Please design the hull of a 14.5 kg battery survey boat that carries 10 kg more: 150 a year, for salt water, sun and concrete slips, within 1,000 x 550 x 300 mm. Measure x aft from the stem, y to starboard from the centre line, z up from the ground.
- Instruments hang in open water below a round plate at x 516, on eight M4 at 125 mm radius.
- Thruster brackets bolt up against z 127 with M5: x 762 and 884 at y ±209, x 803 and 843 at y ±56. Their skids reach z 0.
- The mast foot, four M5 at 15 x 24 mm, sits at x 316, z 256, facing aft and up, 63° from level.
- Type N antennas: x 704, y ±193.
- Stern handle: two M8 at x 907, y ±73, jerked with 720 N. Under the deck, a 4 mm aluminium backing at each screw reaches down to the bottom at x 858, so that the pull does not twist the deck.
- A 104 x 150 x 125 mm battery goes ahead of the instruments, a 144 x 320 mm electronics tray behind, both under flat gasketed covers.
- Deck fittings: a GNSS puck, M12 at x 79, y 0; four sockets, M12 at x 293, y -144, -118, 68 and 94; a stop switch, M16 at x 677, y -160, z 256.
- Bow and stern fittings: a pad eye on the stem, two M5 at z 218, 10° either side of the centre line, jerked upward with 720 N; on the transom two thruster outlets, M16 at y ±145, z 256, and a charge socket, M16 at y -196, z 223; a 15 mm drain socket at y 0, z 18.

A hollow body this large, at 150 a year, suits rotational moulding: the mould is cheap, and HDPE takes knocks on concrete. The wall is 4 mm. I part the mould at the chine, z 139. A well for the instruments runs right through, 210 mm in bore at that line, and opens 2° each way so that both halves draw.

Aft, the bottom rises to a flat at z 127 for the brackets. A keel and a hollow skeg reach z 0, so the boat stands level with the skids. The midship deck lies 40 mm below the ends, and the slope between them seats the mast foot.

Sixteen moulded blind pockets take M4 and M5 inserts, so those screws never pierce the skin. Round each hatch a seat 6 mm deep hides the gasket, and its step stiffens the opening's edge. Of all the holes, only the drain's, in the skeg's aft face, lies below the loaded waterline.

The part in CadQuery (millimetres):

```python
"""Hull."""

import math
import cadquery as cq

WALL = 4
LENGTH, HALF_BEAM = 936, 250
NOSE_R, SHOULDER_X = 97, 455  # plan at the chine: a round stem, and long shoulders that run into parallel sides
TRANSOM_R, QUARTER_R = 900, 20
Z_CHINE, Z_KNUCKLE, Z_WAIST, Z_DECK = 139, 208, 236, 276
Z_KEEL, Z_STEP = 68, 127  # flat bottom, and the raised flat over the thrusters
BILGE_IN, BAND_IN, DECK_IN = 58, 2.5, 40  # how far bottom, knuckle and deck lie inside the chine
HULL_LEVELS = [(Z_KEEL, BILGE_IN, LENGTH - 6), (Z_CHINE, 0, LENGTH), (Z_KNUCKLE, BAND_IN, LENGTH - 5), (Z_DECK, DECK_IN, LENGTH - 10)]  # height, inset, transom
FORE_EDGE_X, AFT_EDGE_X, SLOPE_RUN = 306, 687, 20  # the two slopes down to the midship deck
EDGE_R, BILGE_R = 6, 12
FOREFOOT_X, FOREFOOT_ANGLE = 126, 26  # the bottom rises to the stem
RAMP_X0, RAMP_X1, RAMP_R = 645, 745, 30  # the bottom rises to the thruster flat
SKEG_ROOT, SKEG_FOOT, SKEG_R = (555, 905, 60), (750, 895, 44), 8  # from, to, width; it stands 20 deeper than the thrusters, and is the bilge's sump
HEEL_R = 10  # the skeg's aft face is flat between these corners, as a seat for the drain
KEEL_ROOT, KEEL_FOOT = (190, 396, 38), (280, 376, 30)  # from, to, width; the keel holds the bow against the wind on the mast, and takes the ground ahead of the sounder
WELL_X, WELL_R, WELL_DRAFT = 516, 105, 2  # wet instrument well through the hull
RAIL_Y, RAIL_L, RAIL_W, RAIL_H, RAIL_DRAFT = 52, 112, 30, 10, 15  # two ribs that stiffen the bottom and carry the battery
SHOULDER_R = ((SHOULDER_X - NOSE_R) ** 2 / (HALF_BEAM - NOSE_R) + HALF_BEAM + NOSE_R) / 2
NOSE_ANGLE = math.atan2(SHOULDER_R - HALF_BEAM, SHOULDER_X - NOSE_R)
SLOPE_ANGLE = math.degrees(math.atan2(Z_DECK - Z_WAIST, SLOPE_RUN))
TOPSIDE_ANGLE = math.degrees(math.atan2(Z_DECK - Z_KNUCKLE, DECK_IN - BAND_IN))
LAND = 22
SEAT_IN, SEAT_RUN, SEAT_DEPTH, SEAT_R = 2, 3, 6, 2  # from the plate's edge to the step; the step's run, depth and blends
RIM_FILL = 0.5  # the melt bridges the narrow rim ahead of the aft seat
NUT_HOLE = 6.1
INSERTS = {4: (8, 8), 5: (10, 12)}  # by thread: diameter and length; each is melted into a moulded blind pocket, so that its screw does not pierce the skin
POCKET_SPARE, BOSS_ROOT_R = 1, 2  # room for the melt under an insert; the wall builds up over the pocket as a domed boss
FORE_X0, FORE_X1, FORE_MARGIN, FORE_FRONT_R, FORE_BACK_R = 119, 281, 8, 60, 24
FORE_CORNER_SCREW = (266, 148)  # a cap screw in each aft corner; a low button head holds the front, behind the puck, and a second keeps the seat up against the plate where the mast twists the deck
AFT_X0 = 692
AFT_X1 = 889
AFT_HALF = 200
AFT_R = 26
AFT_NOTCH_R = 15
AFT_SCREW_Y = 53  # two cap screws on each long edge
HATCH_R, AFT_HATCH_R = 14, 32
WELL_SCREW_R = 125
WELL_SCREWS = 8
Z_SEAT = Z_DECK - SEAT_DEPTH
CLEAR = {3: 3.4, 4: 4.5, 5: 5.5, 6: 6.6, 8: 9, 12: 12.2, 16: 16.25}  # clearance holes
BOW_PUCK_X = 79
ANTENNA_X = 704
ANTENNA_Y = 193
N_THREAD = (15.875, 25.4 / 24)
N_FLAT = 5.7
N_HOLE_PLAY = 0.15
HOOP_X = 907
HOOP_Y = 73
EYE_Z = 218
EYE_ANGLE = 10
SOCKET_X = 293
SOCKET_Y = (-118, -144, 68, 94)
SWITCH_Y = -160
OUTLET_Z = 256
CHARGE_Y, CHARGE_Z = -196, 223
DRAIN_Z = 18
DRAIN_SPIGOT_D = 15
FOOT_SCREWS = (15, 24)  # pitch along the slope and across
THRUSTER_X = 795
THRUSTER_Y = 145
NOZZLE_L = 56
OUTER_PITCH, OUTER_Y, INNER_PITCH, INNER_Y = 122, 64, 40, -89
BRACKET_X = THRUSTER_X + NOZZLE_L / 2
BATTERY_X = 205
UP = (0, 0, 1)
AHEAD = (-1, 0, 0)
SIDES = (-1, 1)


def polar(r, degrees):
    return r * math.cos(math.radians(degrees)), r * math.sin(math.radians(degrees))


def ring(r, count, start=0):
    return [polar(r, start + 360 * k / count) for k in range(count)]


def corners(dx, dy, x=0, y=0):
    return [(x + i * dx / 2, y + j * dy / 2) for i in SIDES for j in SIDES]


def shifted(points, t):
    """A chain of corners, moved t to its left."""
    normals = [cq.Vector(a[1] - b[1], b[0] - a[0]).normalized() for a, b in zip(points, points[1:])]
    pairs = zip([normals[0], *normals], [*normals, normals[-1]])
    return [(cq.Vector(p) + (a + b) * (t / (1 + a.dot(b)))).toTuple()[:2] for p, (a, b) in zip(points, pairs)]


def creases(body, test):
    """The sharp edges whose middle passes the test."""
    sharp = []
    for edge in body.edges().vals():
        middle = edge.positionAt(0.5)
        if test(middle):
            normals = [face.normalAt(middle) for face in edge.ancestors(body.val(), "Face").Faces()]
            if len(normals) == 2 and math.degrees(normals[0].getAngle(normals[1])) > 5:
                sharp.append(edge)
    return body.newObject(sharp)


def placed(part, seats):
    """A copy of the part on each seat."""
    return cq.Workplane().newObject([part.val().moved(seat) for seat in seats])


def bow_seat(angle):
    """On the sloping stem, so many degrees round to port; z points out of the wall."""
    r = NOSE_R - BAND_IN - (EYE_Z - Z_KNUCKLE) / math.tan(math.radians(TOPSIDE_ANGLE))
    return cq.Location((NOSE_R, 0, EYE_Z), UP, angle) * cq.Location((-r, 0, 0), (0, 1, 0), -TOPSIDE_ANGLE)


def transom_seat(skin, y, z):
    """On the transom, or the skeg's aft face; z points out of the wall, x up."""
    start = cq.Vector(LENGTH + 50, y, z)
    line = cq.Edge.makeLine(start, start + cq.Vector(AHEAD) * 150)
    point = max((v.Center() for v in line.intersect(skin.val()).Vertices()), key=lambda p: p.x)
    normal = skin.val().facesIntersectedByLine(start, AHEAD)[0].normalAt(point)
    return cq.Plane(origin=point, xDir=cq.Vector(UP) - normal * normal.z, normal=normal).location


FORE_SLOPE = cq.Location((FORE_EDGE_X + SLOPE_RUN / 2, 0, (Z_DECK + Z_WAIST) / 2), (0, 1, 0), SLOPE_ANGLE)
SWITCH_SEAT = cq.Location((AFT_EDGE_X - SLOPE_RUN / 2, SWITCH_Y, (Z_DECK + Z_WAIST) / 2), (0, 1, 0), -SLOPE_ANGLE)
AFT_MIDDLE = (AFT_X0 + AFT_X1) / 2
BUTTON_SCREWS = [(FORE_X0 + LAND / 2, 0), (FORE_X1 - LAND / 2, 0)]
FORE_SCREWS = [*BUTTON_SCREWS, *[(FORE_CORNER_SCREW[0], s * FORE_CORNER_SCREW[1]) for s in SIDES]]
AFT_SCREWS = corners(AFT_X1 - AFT_X0 - LAND, 2 * AFT_SCREW_Y, AFT_MIDDLE)
WELL_RING = ring(WELL_SCREW_R, WELL_SCREWS)
SOCKETS = [(SOCKET_X, y) for y in SOCKET_Y]
ANTENNAS = [(ANTENNA_X, s * ANTENNA_Y) for s in SIDES]
OUTER_HOLES, INNER_HOLES = [(s * OUTER_PITCH / 2, OUTER_Y) for s in SIDES], [(s * INNER_PITCH / 2, INNER_Y) for s in SIDES]
OUTER_BOLTS, INNER_BOLTS = [[(BRACKET_X + x, s * (THRUSTER_Y + y)) for s in SIDES for x, y in holes] for holes in (OUTER_HOLES, INNER_HOLES)]
INSERT_SEATS = {  # z points out of the wall
    4: [cq.Location((WELL_X + x, y, Z_WAIST)) for x, y in WELL_RING],
    5: [cq.Location((x, y, Z_STEP), (1, 0, 0), 180) for x, y in OUTER_BOLTS + INNER_BOLTS],
}


def hull_holes(skin):
    """Every hole of the hull that is drilled in a jig: its seat on the outside, and its diameter. Only the drain's lies below the loaded waterline."""
    transom = [transom_seat(skin, CHARGE_Y, CHARGE_Z), *(transom_seat(skin, s * THRUSTER_Y, OUTLET_Z) for s in SIDES)]
    return [
        *[(cq.Location((x, y, Z_DECK)), CLEAR[12]) for x, y in [(BOW_PUCK_X, 0), *SOCKETS]],
        *[(cq.Location((HOOP_X, s * HOOP_Y, Z_DECK)), CLEAR[8]) for s in SIDES],
        *[(FORE_SLOPE * cq.Location((x, y, 0)), CLEAR[5]) for x, y in corners(*FOOT_SCREWS)],
        *[(bow_seat(s * EYE_ANGLE), CLEAR[5]) for s in SIDES],
        *[(seat, CLEAR[16]) for seat in (SWITCH_SEAT, *transom)],
        (transom_seat(skin, 0, DRAIN_Z), DRAIN_SPIGOT_D),
    ]


def plan(inset, stern, quarter):
    """The hull's outline, so far inside the chine."""
    r, half = NOSE_R - inset, HALF_BEAM - inset
    nose = (NOSE_R - r * math.cos(NOSE_ANGLE), r * math.sin(NOSE_ANGLE))
    turn = math.asin((half - quarter) / (TRANSOM_R - quarter))
    side_end = (stern - TRANSOM_R + (TRANSOM_R - quarter) * math.cos(turn), half)
    corner = (stern - TRANSOM_R + TRANSOM_R * math.cos(turn), TRANSOM_R * math.sin(turn))
    nose_p, side_end_p, corner_p = [(x, -y) for x, y in (nose, side_end, corner)]
    return (
        cq.Workplane()
        .moveTo(*nose_p)
        .threePointArc((inset, 0), nose)
        .radiusArc((SHOULDER_X, half), SHOULDER_R - inset)
        .lineTo(*side_end)
        .radiusArc(corner, quarter)
        .threePointArc((stern, 0), corner_p)
        .radiusArc(side_end_p, quarter)
        .lineTo(SHOULDER_X, -half)
        .radiusArc(nose_p, SHOULDER_R - inset)
        .close()
        .val()
    )


def skeg_body(t):
    rake = (SKEG_FOOT[0] - SKEG_ROOT[0]) / Z_CHINE
    r = HEEL_R - t
    sections = []
    for z, (x0, x1, width) in ((t, SKEG_FOOT), (Z_CHINE, SKEG_ROOT)):
        front = x0 + t * math.hypot(1, rake) - rake * t * (z == t)
        back, half = x1 - t, width / 2 - t
        sections.append(
            cq.Workplane(origin=(0, 0, z))
            .moveTo(front + half, -half)
            .lineTo(back - r, -half)
            .radiusArc((back, r - half), -r)
            .lineTo(back, half - r)
            .radiusArc((back - r, half), -r)
            .lineTo(front + half, half)
            .threePointArc((front, 0), (front + half, -half))
            .close()
            .val()
        )
    skeg = cq.Workplane().add(sections).toPending().loft(ruled=True).edges("<Z").fillet(SKEG_R - t)
    return skeg.cut(cq.Workplane().box(RAMP_X0 - 10, 2 * SKEG_ROOT[2], 4 * Z_CHINE, centered=(False, True, True)))


def keel_body(t):
    """It runs on through the bottom, to the height of the rails."""
    (front, back, width), (root_front, root_back, root_width) = KEEL_FOOT, KEEL_ROOT
    rakes = (front - root_front) / Z_KEEL, (root_back - back) / Z_KEEL
    sections = []
    for z in (t, Z_KEEL + RAIL_H):
        x0, x1 = front - rakes[0] * z + t * math.hypot(1, rakes[0]), back + rakes[1] * z - t * math.hypot(1, rakes[1])
        half = (width + (root_width - width) * z / Z_KEEL) / 2 - t
        sections.append(cq.Workplane(origin=((x0 + x1) / 2, 0, z)).slot2D(x1 - x0, 2 * half).val())
    return cq.Workplane().add(sections).toPending().loft(ruled=True).edges("<Z").fillet(EDGE_R - t)


def seat_body(outline, t):
    """The hollow under a hatch plate, so much larger all round."""
    step = shifted([(LAND, Z_SEAT), (SEAT_IN + SEAT_RUN, Z_SEAT), (SEAT_IN - SEAT_RUN, Z_DECK + SEAT_DEPTH)], t)[1:]
    sections = [outline(inset).moved(cq.Location((0, 0, z))) for inset, z in step]
    return cq.Workplane().placeSketch(*sections).loft(ruled=True).edges("<Z").fillet(SEAT_R + t)


def rail_body(t):
    lean = math.tan(math.radians(RAIL_DRAFT))
    sections = []
    for z in (-RAIL_H, RAIL_H + t):
        grow = 2 * (t * math.hypot(1, lean) + (RAIL_H - z) * lean)
        sections.append(cq.Workplane(origin=(0, 0, Z_KEEL + z)).slot2D(RAIL_L + grow, RAIL_W + grow).val())
    return cq.Workplane().add(sections).toPending().loft(ruled=True).edges(">Z").fillet(EDGE_R + t)


def rounded(points, corner, r):
    """A polygon with the selected corners rounded."""
    return cq.Sketch().face(cq.Wire.makePolygon(points, close=True)).vertices(corner).fillet(r)


def hull_body(t):
    """All that lies deeper than t under the hull's skin: the mould's room for 0, the air inside for WALL."""
    side = shifted([(-100, Z_KEEL), *[(-inset, z) for z, inset, _ in HULL_LEVELS], (-100, Z_DECK)], t)[1:-1]
    above = 2 * Z_DECK - Z_WAIST
    waist = shifted([(AFT_EDGE_X + SLOPE_RUN, above), (AFT_EDGE_X - SLOPE_RUN, Z_WAIST), (FORE_EDGE_X + SLOPE_RUN, Z_WAIST), (FORE_EDGE_X - SLOPE_RUN, above)], t)
    step = shifted([(2 * RAMP_X0 - RAMP_X1, 2 * Z_KEEL - Z_STEP), (RAMP_X1, Z_STEP), (LENGTH + 50, Z_STEP)], t)
    forefoot = shifted([(0, Z_KEEL + FOREFOOT_X * math.tan(math.radians(FOREFOOT_ANGLE))), (FOREFOOT_X, Z_KEEL), (WELL_X, Z_KEEL)], t)
    well = [(WELL_R + t + abs(z - Z_CHINE) * math.tan(math.radians(WELL_DRAFT)), z) for z in (0, Z_CHINE, Z_DECK)]

    levels = [plan(-out, level[2] - t, QUARTER_R - t).moved(cq.Location((0, 0, z))) for (out, z), level in zip(side, HULL_LEVELS)]
    hull = cq.Workplane().add(levels).toPending().loft(ruled=True)

    steps = (
        cq.Workplane("XZ", origin=(0, HALF_BEAM + 10, 0))
        .placeSketch(
            rounded(waist[::-1], "<Y", EDGE_R + t),
            rounded([step[0], (step[2][0], step[0][1]), step[2], step[1]], cq.selectors.NearestToPointSelector(step[1]), RAMP_R + t),
            rounded([(forefoot[0][0], 0), (forefoot[2][0], 0), *forefoot[::-1]], cq.selectors.NearestToPointSelector(forefoot[1]), RAMP_R - t),
        )
        .extrude(2 * (HALF_BEAM + 10))
    )
    hull = hull.cut(steps)
    hull = hull.cut(
        cq.Workplane("XZ", origin=(WELL_X, 0, 0))
        .polyline([(0, 0), *well, (0, Z_DECK)])
        .close()
        .revolve(360, (0, 0, 0), (0, 1, 0))
    )
    hull = creases(hull, lambda p: p.z > Z_KNUCKLE + 10).fillet(EDGE_R - t)
    hull = creases(hull, lambda p: p.z < Z_STEP + t + 1 and math.hypot(p.x - WELL_X, p.y) > WELL_R + BILGE_R).fillet(BILGE_R - t)

    hull = hull.cut(placed(rail_body(t), [cq.Location((BATTERY_X, s * RAIL_Y, 0)) for s in SIDES]))
    hull = creases(hull, lambda p: p.z < Z_KEEL + t + 1).fillet(EDGE_R - t)

    hull = hull.union(skeg_body(t))
    hull = creases(hull, lambda p: p.z < Z_STEP + t + 1 and p.x > RAMP_X0).fillet(SKEG_R + t)

    hull = hull.union(keel_body(t))
    hull = creases(hull, lambda p: p.z < Z_KEEL + t + 1 and p.x < KEEL_ROOT[1] + 1 and abs(p.y) < KEEL_ROOT[2]).fillet(EDGE_R + t)

    for outline in (fore_outline, aft_seat_outline):
        hull = hull.cut(seat_body(outline, t))
    if t < SEAT_R:
        hull = creases(hull, lambda p: p.z > Z_DECK - 1).fillet(SEAT_R - t)
    return hull


def fore_outline(inset):
    """The fore plate's edge, or a line so far inside it."""
    x0, x1 = FORE_X0 + inset, FORE_X1 - inset
    r = SHOULDER_R - DECK_IN - FORE_MARGIN - inset
    y0, y1 = [HALF_BEAM - SHOULDER_R + math.sqrt(r**2 - (SHOULDER_X - x) ** 2) for x in (x0, x1)]
    edge = (
        cq.Workplane()
        .moveTo(x0, -y0)
        .lineTo(x0, y0)
        .radiusArc((x1, y1), r)
        .lineTo(x1, -y1)
        .radiusArc((x0, -y0), r)
        .close()
        .val()
    )
    return (
        cq.Sketch()
        .face(edge)
        .vertices("<X")
        .fillet(FORE_FRONT_R - inset)
        .reset()
        .vertices(">X")
        .fillet(FORE_BACK_R - inset if inset < LAND else HATCH_R)
        .reset()
    )


def aft_seat_outline(inset):
    """The seat's edge runs straight across each front corner, inside the antenna."""
    across = ANTENNA_X - AFT_X0 + AFT_HALF - ANTENNA_Y + (AFT_NOTCH_R + inset) * math.sqrt(2) - 2 * inset
    x0, x1, half = AFT_X0 + inset, AFT_X1 - inset, AFT_HALF - inset
    points = [(x0 + across, -half), (x1, -half), (x1, half), (x0 + across, half), (x0, half - across), (x0, across - half)]
    return rounded(points, None, AFT_R - inset)


def aft_opening():
    return (
        cq.Sketch()
        .push([(AFT_MIDDLE, 0)])
        .rect(AFT_X1 - AFT_X0 - 2 * LAND, 2 * (AFT_HALF - LAND))
        .reset()
        .vertices()
        .fillet(AFT_HATCH_R)
        .reset()
    )


def antenna_hole():
    r, flat = N_THREAD[0] / 2 + N_HOLE_PLAY, N_FLAT + N_HOLE_PLAY
    half = math.sqrt(r**2 - flat**2)
    edge = cq.Workplane().moveTo(-flat, -half).threePointArc((r, 0), (-flat, half)).close().val()
    return cq.Sketch().face(edge).vertices("<X").fillet(1.6).reset()


def insert_pocket(size):
    """The round-ended pin that forms it."""
    d, length = INSERTS[size]
    r, deep = d / 2, -length - POCKET_SPARE
    return (
        cq.Workplane("XZ")
        .moveTo(0, 0)
        .lineTo(r, 0)
        .lineTo(r, deep)
        .radiusArc((0, deep - r), r)
        .close()
        .revolve(360, (0, 0, 0), (0, 1, 0))
    )


def insert_boss(size):
    d, length = INSERTS[size]
    r, deep = d / 2 + WALL, -length - POCKET_SPARE
    root = r + BOSS_ROOT_R + 0.5
    return (
        cq.Workplane("XZ")
        .moveTo(0, deep - r)
        .radiusArc((r, deep), -r)
        .lineTo(r, -WALL - BOSS_ROOT_R)
        .radiusArc((r + BOSS_ROOT_R, -WALL), BOSS_ROOT_R)
        .lineTo(root, -WALL)
        .lineTo(root, -WALL / 2)
        .lineTo(0, -WALL / 2)
        .close()
        .revolve(360, (0, 0, 0), (0, 1, 0))
    )


skin, room = hull_body(0), hull_body(WALL)
hull = skin.cut(room)
hull = hull.union(
    cq.Workplane(origin=((AFT_EDGE_X + AFT_X0 + SEAT_IN) / 2, 0, Z_DECK - WALL))
    .box(WALL, 2 * (HALF_BEAM - DECK_IN - 1), 2 * RIM_FILL)
)
for size, seats in INSERT_SEATS.items():
    hull = hull.union(placed(insert_boss(size), seats)).cut(placed(insert_pocket(size), seats))

above_deck = cq.Workplane(origin=(0, 0, Z_DECK + 1))
depth = SEAT_DEPTH + WALL + 2
openings = [fore_outline(LAND), aft_opening()]
openings += [antenna_hole().moved(cq.Location((x, y, 0))) for x, y in ANTENNAS]
hull = hull.cut(above_deck.placeSketch(*openings).extrude(-depth, combine=False))
hull = hull.cut(above_deck.pushPoints([*FORE_SCREWS, *AFT_SCREWS]).circle(NUT_HOLE / 2).extrude(-depth, combine=False))

for seat, d in hull_holes(skin):
    hull = hull.cut(placed(cq.Workplane().cylinder(2 * WALL + 2, d / 2), [seat]))

result = hull
```
